Hang a slip ring under a robot's deck, on the turret's axis, and keep its outer part from turning. Heights are from the deck's top; the deck is 5 mm thick.

The slip ring has a 25 mm body that points down and a flange 44 across and 3 thick, with three M3 clearance holes on a 35 mm circle. The flange's underside must sit at −24. The deck has two M4 threads, 45 mm to each side of the axis. Also under the deck are the four heads that hold the turret: 10.5 mm across, 3.3 high, on a 62 mm circle at 45° to that line. Leave them free.

The unit weighs 100 g and drags very little; its cables may be tugged during service. Dry inside the hull. 30 a year.

The flange hangs 19 mm under the deck, so a hat-shaped strip does it: two feet against the deck, two walls and a crown that carries the ring. It needs four bends and no welding. I cut it by laser from 3 mm 5052, which folds well at a 3 mm inside radius.

The turret's screw heads reach 27.2 mm from the axis towards the walls. The walls' inner faces stand at 30, so the holder straddles the heads with 2.8 mm to spare. The strip is 46 mm wide, 1 mm more than the flange on each side.

The crown has a 25.5 mm hole for the body and three M3 threads. At 3 mm thick they get six turns, enough for a 100 g unit. The feet have 4.5 mm holes at ±45, with their edges 6.75 mm clear of the bend, so the screw heads lie on flat metal.

CAD program (FreeCAD, mm):

```python
"""Ring holder. It hangs under the deck and keeps the slip ring's stator from turning."""

from math import atan2, cos, degrees, radians, sin

import FreeCAD as App
import Part
from FreeCAD import Vector

clear = {3: 3.4, 4: 4.5, 5: 5.5, 6: 6.6}
hull_t, hull_bend = 3, 3
deck_t = 5
ring_d = 25
ring_flange = 44
ring_circle = 35
ring_z = -24
holder_half = 31.5
holder_foot = 54
holder_span = 90


def polar(radius, angle, centre=(0, 0)):
    return centre[0] + radius * cos(radians(angle)), centre[1] + radius * sin(radians(angle))


def bolt_circle(diameter, count, first=45, centre=(0, 0)):
    return [polar(diameter / 2, first + 360 * k / count, centre) for k in range(count)]


def strip(line, t, radius, width):
    """A bent sheet along its middle line in the YZ plane, with its width centred on x = 0."""
    heads = [degrees(atan2(b[1] - a[1], b[0] - a[0])) for a, b in zip(line, line[1:])]
    turns = [0, *((b - a + 180) % 360 - 180 for a, b in zip(heads, heads[1:])), 0]
    sides = {s: [polar(s * t / 2 / cos(radians(turn / 2)), head + turn / 2 + 90, p) for p, head, turn in zip(line, heads[:1] + heads, turns)]
             for s in (-1, 1)}
    outline = [Vector(-width / 2, y, z) for y, z in sides[-1] + sides[1][::-1]]
    sheet = Part.Face(Part.makePolygon(outline + outline[:1])).extrude(Vector(width, 0, 0))
    for s, points in sides.items():
        for (y, z), turn in zip(points[1:-1], turns[1:-1]):
            corner = [e for e in sheet.Edges if e.CenterOfMass.distanceToPoint(Vector(0, y, z)) < 0.01]
            sheet = sheet.makeFillet(radius + t * (s * turn < 0), corner)
    return sheet


def hat_line(half, crown, foot, sole):
    """The middle line of a sheet that is folded to a hat."""
    side = [(half, crown), (half, sole), (foot, sole)]
    return [(-y, z) for y, z in reversed(side)] + side


ring_screws = bolt_circle(ring_circle, 3, 0)

line = hat_line(holder_half, ring_z - hull_t / 2, holder_foot, -deck_t - hull_t / 2)
holder = strip(line, hull_t, hull_bend, ring_flange + 2)

bottom = ring_z - hull_t - 1
height = -deck_t + 1 - bottom
for points, d in (([(0, 0)], ring_d + 0.5), (ring_screws, 3), ([(0, side * holder_span / 2) for side in (-1, 1)], clear[4])):
    for x, y in points:
        holder = holder.cut(Part.makeCylinder(d / 2, height, Vector(x, y, bottom)))

result = holder
Part.show(result)
```
